A servo and its circuit board sit in a round underwater canister. It needs a lid that seals at 6 m, where the pressure is 60 kPa, and opens for repair.

Datum: the canister's rim and axis.
- The bore is 71.4 mm for the first 8 mm, narrows to 69 mm at 11.3 mm, and goes on at 69 mm.
- The rim is flat from 72.4 to 78 mm across.
- Two M3 set screws come in through the wall on opposite sides, 5 mm below the rim. Their points reach to 33 mm from the axis.
- The board's plugs end 27 mm below the rim. The servo's lead loops up to 16.5 mm below it, within 24 mm of the axis.
- A cable fitting passes the lid 12 mm off the axis. It has an M8 × 1 shank 12 mm long, a flat O-ring seat outside and a nut 4 mm high inside.
- The lid must come out against its seal's grip with a plain screwdriver.
- Salt water, 0 to 45 °C. One a year.

Water pushes the lid in with 60 kPa on a 69 mm bore, about 225 N, so the rim takes the load and the set screws only hold the lid in air. PVC turns easily and does not corrode.

A plug 20 mm long carries a 2.5 mm O-ring on a 65 mm root, 15 mm below the rim. In the 69 mm bore the ring is squeezed by a fifth. Loose, it is 70 mm across, so it passes the screw holes in the 71.4 mm mouth untouched and meets its squeeze in the cone.

A second groove, 66 mm at its root, takes the points of the set screws. Above it a 71 mm collar centres the lid.

The plug is hollow, 56 mm across, to give room for nut and cable. The top is 6 mm thick: with the 4 mm nut it uses 10 of the shank's 12 mm. Under the 78 mm flange a step, 1.5 mm high and deep, lets in the screwdriver.

The part in CadQuery (millimetres):

```python
"""Canister lid. z = 0 is the canister's underside, its rim lies at z = 100, and the lid's top faces +z."""

import cadquery as cq

PENETRATOR_HOLE = 8.2
HOUSING_WALL = 6  # the lid's top, where the cable fitting passes
RING_GROOVE = 3.3
CAN_BORE = 69
CAN_TOP = 100
LID_D, LID_T, LID_PLUG, LID_RING_Z, LID_SCREW_Z, CUTTER_LEAD = 78, 4.5, 20, 85, 95, (12, 0)
CAN_RELIEF = 71.4
PRY_W, PRY_DEPTH = 1.5, 1.5  # a screwdriver goes in under the flange and prises the lid out


def turned(profile):
    """Half section in (radius, z), revolved about z."""
    return cq.Workplane("XZ").polyline(profile).close().revolve(360, (0, 0, 0), (0, 1, 0))


PLUG_R, LID_RING_R, LID_COLLAR_R, LID_GROOVE_R = CAN_BORE / 2 - 0.08, CAN_BORE / 2 - 2, CAN_RELIEF / 2 - 0.2, CAN_BORE / 2 - 1.5
LID_OUTSIDE = [(PLUG_R - 0.6, CAN_TOP - LID_PLUG), (PLUG_R, CAN_TOP - LID_PLUG + 1), (PLUG_R, LID_RING_Z - RING_GROOVE / 2), (LID_RING_R, LID_RING_Z - RING_GROOVE / 2),
               (LID_RING_R, LID_RING_Z + RING_GROOVE / 2), (PLUG_R, LID_RING_Z + RING_GROOVE / 2), (PLUG_R, LID_SCREW_Z - 1.6), (LID_GROOVE_R, LID_SCREW_Z - 1.6), (LID_GROOVE_R, LID_SCREW_Z + 1.6),
               (LID_COLLAR_R, LID_SCREW_Z + 1.6), (LID_COLLAR_R, CAN_TOP), (LID_D / 2 - PRY_DEPTH, CAN_TOP), (LID_D / 2 - PRY_DEPTH, CAN_TOP + PRY_W), (LID_D / 2, CAN_TOP + PRY_W), (LID_D / 2, CAN_TOP + LID_T)]
LID_INSIDE = [(28, CAN_TOP - LID_PLUG), (28, CAN_TOP + LID_T - HOUSING_WALL), (0, CAN_TOP + LID_T - HOUSING_WALL)]

lid = (
    turned([*LID_OUTSIDE, (0, CAN_TOP + LID_T), *LID_INSIDE[::-1]])
    .faces(">Z")
    .workplane(origin=(0, 0, 0))
    .pushPoints([CUTTER_LEAD])
    .hole(PENETRATOR_HOLE)
)

result = lid
```
